- Moving bridge of a marking head: rides front to back on two rail blocks and carries a cross slide below.
- Datum: on the underside, at the middle of the rail's length and width; x right, y back, z up.
- Blocks: x = ±50, faces at z = 11, M3 on 20 x 20, threads 3.5 deep.
- Rail below: 15 wide, 220 long, M3 every 40.
- The drive belt crosses above; its lower edge is at z = 10.5.
- Motor plate on top: M4 on 24 x 55 round (89, 34); a 16 mm pulley passes down and shifts 6 in x.
- Below, M5: idler (-102.5, 38.1), buffers (±103, -22). M3: switch (83 ± 9.5, -30.5); its lead's plug passes up between the screws and needs a 10 mm hole.
- Belt anchor on a face at x = -9.75, flag at x = -27.75: M3, y = 26 ± 4, z = 5.
- Lead clips, M3: (25, 10), (25, 48) and, on a standoff, (82.5, -10).
- End stops: 12 mm rubber buffers at x = -18.75 meet the beam's edges at y = -15 and y = 35, from z = 5.25 up.
- Room: x ±114, y -42 to 74.
- Load: 92 N upward, up to x = ±77.
- Oil mist. 400 a year.

The beam should be light, since a motor has to move it, yet offer many mounting points in one plane. I cut an aluminium blank by laser and mill both faces: 8 mm thick, with a 30 mm wide spine and an ear at each end for the drive.

Pads 3 mm high meet the blocks. They leave 2.5 mm under the drive belt, which a flat 8 mm plate would touch. A seat 1 mm deep along the underside aligns the rail. The block screws overlap the rail in plan, so their counterbores are 4.1 mm deep and the heads end just above it.

At x = 77 the load hangs 27 mm outside its block: 92 x 27 = 2,480 N mm. On the spine's 30 x 7 mm over the rail seat that is about 10 MPa.

A short tongue gives the belt anchor and flag their side faces, a 26 x 20 mm window lets the pulley shift, and a thin arm holds the rear lead clip.

The part in CadQuery (millimetres):

```python
"""Cross beam."""

import math
import cadquery as cq

UP = (0, 0, 1)
DOWN = (0, 0, -1)
LEFT = (-1, 0, 0)
RIGHT = (1, 0, 0)
BACK = (0, 1, 0)
ON = (True, True, False)
SIDES = (-1, 1)
PITCH = {3: 0.5, 4: 0.7, 5: 0.8, 6: 1}
CLEAR = {3: 3.4, 4: 4.5, 5: 5.5, 6: 6.6}
M3_CBORE = 6
CUTTER_R = 3.2
FIELD_X = 150
RUN_ON = 2
END_X = FIELD_X / 2 + RUN_ON
RAIL_BEHIND_PIN = 10
MOUNT_Z = 91
MOUNT_W = 40
MOUNT_H = 15
Y_RAIL = dict(long=140, w=12, h=8, pitch=25, holes=6, high=13, block_w=27, block_l=45.4, steel_l=32.4, grid=20, deep=3.5)
X_RAIL = dict(long=220, w=15, h=10, pitch=40, holes=6, high=16, block_w=32, block_l=58.8, steel_l=43.4, grid=25, deep=4)
SEAT_DEPTH = 1
SEAT_PLAY = 0.1
Y_RAIL_X = 50
CARRIAGE_T = 7
PLATE_T = 8
PAD_H = 3
CARRIAGE_Z = MOUNT_Z + MOUNT_H
BEAM_Z = CARRIAGE_Z + CARRIAGE_T + X_RAIL["high"] - SEAT_DEPTH
BASE_Z = BEAM_Z + PLATE_T + PAD_H + Y_RAIL["high"] - SEAT_DEPTH
MOTOR_PLATE_W = 66
MOTOR_SLOTS = (24, 55)
SLACK, TAKE_UP = 3.5, 2.5  # the motor slides forward to let the belt over the idler's flange (which takes 2.5), and back to tension it
MOTOR_SLIDE, SLIDE_MID = SLACK + TAKE_UP, (SLACK - TAKE_UP) / 2
BELT_PITCH = 2
BELT_BACK = 0.38
BELT_LAND = 0.25
BELT_TOOTH = 0.7
TEETH = 20
PULLEY_SLOT = 20
PULLEY_R = TEETH * BELT_PITCH / (2 * math.pi)
IDLER_D = 19
IDLER_R = IDLER_D / 2 + BELT_TOOTH + BELT_LAND
X_SPAN = 191.5
X_PULLEY = (89, 34)
X_IDLER = (X_PULLEY[0] - X_SPAN, X_PULLEY[1] + IDLER_R - PULLEY_R)
CLAMP_HOLES = 8
CLAMP_DROP = 18
BACKING_T = 3
SIDE_TAP = 6
ANCHOR = PULLEY_R + BELT_BACK + BACKING_T  # from the axis of the upper belt's pulley, at x = 0, to the face that carries the belt's clamp
Y_CLAMP = 26
FLAG_L = 16
FLAG_T = 1
FLAG_HOLES = 8
FORK_HOLES = 19
FORK_LEAD = 10
BUFFER_D = 12
CARRIAGE_FRONT = -RAIL_BEHIND_PIN - MOUNT_W / 2
BEAM_L, BEAM_W, PAD_L, BEAM_CBORE = 220, 30, 28, 4.1
TONGUE_W, TONGUE_END = 18, 35
MOTOR_EAR_X, IDLER_EAR_X, IDLER_EAR_END, FORK_EAR_END, BUFFER_EAR_END = 67, -94, 46, -39, -28
X_FORK = (FIELD_X / 2 + FLAG_L / 2, CARRIAGE_FRONT - FLAG_T / 2)
X_BUFFERS = [(s * (END_X + MOUNT_W / 2 + BUFFER_D / 2), -22) for s in SIDES]
CLIP_REACH = 6.5
BEAM_CLIP, ARM_TIP, ARM_W, ARM_END = (25, 10), 17, 10, 48  # an arm on the motor's ear carries the home switch's lead over the belt below the beam, clear of the key for the upper belt's clamp
STANDOFF_AT = (X_PULLEY[0] - CLIP_REACH, -10)
WINDOW_R = 6


def at(point, up=UP):
    """A place whose z points along up."""
    return cq.Workplane(cq.Plane(point, RIGHT if not up[0] else BACK, up))


def grid(a, b, x=0, y=0):
    return [(x + i * a / 2, y + j * b / 2) for i in SIDES for j in SIDES]


def rail_holes(rail):
    return [(k - (rail["holes"] - 1) / 2) * rail["pitch"] for k in range(rail["holes"])]


def blind_tap(body, place, d, deep):
    """A tapped hole downward from z = 0, drilled three pitches deeper."""
    return body.copyWorkplane(place).cboreHole(d - PITCH[d], d, deep, deep + 3 * PITCH[d])


BEAM_OUTLINE = [  # x, y, corner radius
    (-BEAM_L / 2, BUFFER_EAR_END, 2), (IDLER_EAR_X, BUFFER_EAR_END, 2), (IDLER_EAR_X, -BEAM_W / 2, CUTTER_R), (MOTOR_EAR_X, -BEAM_W / 2, CUTTER_R), (MOTOR_EAR_X, FORK_EAR_END, 2),
    (BEAM_L / 2, FORK_EAR_END, 2), (BEAM_L / 2, X_PULLEY[1] + MOTOR_PLATE_W / 2, 2), (MOTOR_EAR_X, X_PULLEY[1] + MOTOR_PLATE_W / 2, 2),
    (MOTOR_EAR_X, ARM_END, 3), (ARM_TIP, ARM_END, 1), (ARM_TIP, ARM_END - ARM_W, 1), (MOTOR_EAR_X, ARM_END - ARM_W, 3), (MOTOR_EAR_X, BEAM_W / 2, CUTTER_R),
    (-ANCHOR, BEAM_W / 2, 3), (-ANCHOR, TONGUE_END, 1), (-ANCHOR - TONGUE_W, TONGUE_END, 1), (-ANCHOR - TONGUE_W, BEAM_W / 2, 3),
    (IDLER_EAR_X, BEAM_W / 2, CUTTER_R), (IDLER_EAR_X, IDLER_EAR_END, 2), (-BEAM_L / 2, IDLER_EAR_END, 2)]
BEAM_WINDOW = (X_PULLEY[0] - SLIDE_MID, X_PULLEY[1], PULLEY_SLOT + MOTOR_SLIDE, PULLEY_SLOT)
Y_BLOCK_SCREWS = [p for s in SIDES for p in grid(Y_RAIL["grid"], Y_RAIL["grid"], s * Y_RAIL_X)]
X_FORK_SCREWS = [(X_FORK[0] + s * FORK_HOLES / 2, X_FORK[1]) for s in SIDES]
X_MOTOR_SCREWS = grid(*MOTOR_SLOTS, *X_PULLEY)
BEAM_TAPS = {3: [(x, 0) for x in rail_holes(X_RAIL)] + X_FORK_SCREWS + [BEAM_CLIP, STANDOFF_AT], 4: X_MOTOR_SCREWS, 5: X_BUFFERS + [X_IDLER]}
BEAM_SIDE_TAPS = [((x, Y_CLAMP + s * holes / 2, BASE_Z - CLAMP_DROP - BEAM_Z), way) for x, holes, way in ((-ANCHOR, CLAMP_HOLES, RIGHT), (-ANCHOR - TONGUE_W, FLAG_HOLES, LEFT)) for s in SIDES]
ARM_TAP = ((BEAM_CLIP[0], ARM_END, PLATE_T / 2), BACK)

beam = cq.Workplane("XY").polyline([corner[:2] for corner in BEAM_OUTLINE]).close().extrude(PLATE_T)
for x, y, r in BEAM_OUTLINE:
    beam = beam.edges(cq.selectors.NearestToPointSelector((x, y, PLATE_T / 2))).fillet(r)

window = cq.Workplane("XY").center(*BEAM_WINDOW[:2]).rect(*BEAM_WINDOW[2:]).extrude(PLATE_T).edges("|Z").fillet(WINDOW_R)
fork_lead = cq.Workplane("XY").center(*X_FORK).circle(FORK_LEAD / 2).extrude(PLATE_T)
pads = at((0, 0, PLATE_T)).pushPoints([(s * Y_RAIL_X, 0) for s in SIDES]).box(PAD_L, BEAM_W, PAD_H, centered=ON)  # pads for the Y blocks
seat = cq.Workplane("XY").box(BEAM_L, X_RAIL["w"] + SEAT_PLAY, SEAT_DEPTH, centered=ON)  # seat of the X rail
beam = beam.cut(window).cut(fork_lead).union(pads).cut(seat)

for d, places in BEAM_TAPS.items():
    beam = beam.copyWorkplane(at((0, 0, PLATE_T + PAD_H))).pushPoints(places).hole(d)
beam = beam.copyWorkplane(at((0, 0, 0), DOWN)).pushPoints(Y_BLOCK_SCREWS).cboreHole(CLEAR[3], M3_CBORE, BEAM_CBORE)
for place in (*BEAM_SIDE_TAPS, ARM_TAP):
    beam = blind_tap(beam, at(*place), 3, SIDE_TAP)

result = beam
```
